In each fingertip of a prosthetic hand the closing cord has to be anchored so that it can be replaced, and this part holds its end. The cord is a 0.8 mm polyethylene braid with a spliced eye, whose two legs leave sideways and dip up to 25° below the plane in which the eye lies, or in the thumb rise about as far above it; the part sits in a reamed 5 mm hole in nylon, 3 mm deep up to that plane, and an M2 × 5 countersunk screw comes down on its axis through a washer 5 mm across and 1.4 mm thick. Pull on the cord reaches 87 N, the braid must be neither pinched nor cut, and 1,000 are used a year.

Braid loses strength when it is squeezed or bent sharply, so I hang the eye on a post as on a bollard. The post is 3.2 mm across, four times the cord's diameter, and the M2 thread through it still leaves 0.6 mm of wall.

It stands 1.1 mm high. The screw pulls the washer down onto the post, metal on metal, and the 0.8 mm cord below keeps 0.3 mm of air. In the fingers the washer only stops the eye from climbing off. In the thumb the rising legs use up that air and bear on the washer's lower edge, so I ask the designer of the washer, which is a separate piece and isn't in this model, to round that edge to 0.5 mm before it is made.

The legs dip by up to 25° as they leave, and a square edge would cut them. The body's rim is therefore coned, 0.3 mm down over 0.6 mm, which is about 27°. That is the slope straight outward, though. The legs leave beside the post, 2 mm off the axis, and along them the cone falls only about 17° at its outer edge, so they still bend some 8° over that edge. Left sharp, or knurled right up to the cone, it would cut them. I therefore round it to 0.5 mm and start the knurl 1 mm below the eye's plane; above the knurl the body is plain, 5 mm across.

The body is 3 mm long and its lower 2 mm are knurled to 5.06 mm, so it bites in the 5 mm hole and does not turn with the screw. The screw reaches 3.6 mm into the 4.1 mm of thread. Free-cutting brass lets outside, knurl and thread be made in one chucking, with smooth edges after tumbling.

The model, in CadQuery:

```python
"""Tendon cleat. A bollard for the tendon's eye; its post stands on z = 0."""

import cadquery as cq

TIGHT = 0.06
CLEAT_D = 5
CLEAT_L, CLEAT_POST, CLEAT_RIM = 3, (3.2, 1.1), (0.6, 0.3)  # the tendon's spliced eye lies round the post, and leaves over the coned rim
CLEAT_ROUND, CLEAT_KNURL = 0.5, 1  # radius of the rim's outer edge; the knurl starts so far below the eye's plane


def spindle(profile):
    points = [(0, profile[0][1]), *profile, (0, profile[-1][1])]
    return cq.Workplane("XZ").polyline(points).close().revolve(360, (0, 0, 0), (0, 1, 0))


def cleat_profile():
    r, knurl, (post, high) = CLEAT_D / 2, (CLEAT_D + TIGHT) / 2, CLEAT_POST
    return [(knurl - 0.3, -CLEAT_L), (knurl, 0.3 - CLEAT_L), (knurl, -CLEAT_KNURL), (r, -CLEAT_KNURL),
            (r, -CLEAT_RIM[1]), (r - CLEAT_RIM[0], 0), (post / 2, 0), (post / 2, high)]


cleat = (
    spindle(cleat_profile())
    .edges("%CIRCLE")
    .filter(lambda e: abs(e.Center().z + CLEAT_RIM[1]) < 0.01)
    .fillet(CLEAT_ROUND)  # the eye's legs bend over this edge
    .faces(">Z")
    .workplane(origin=(0, 0, 0))
    .hole(2)
)

result = cleat
```
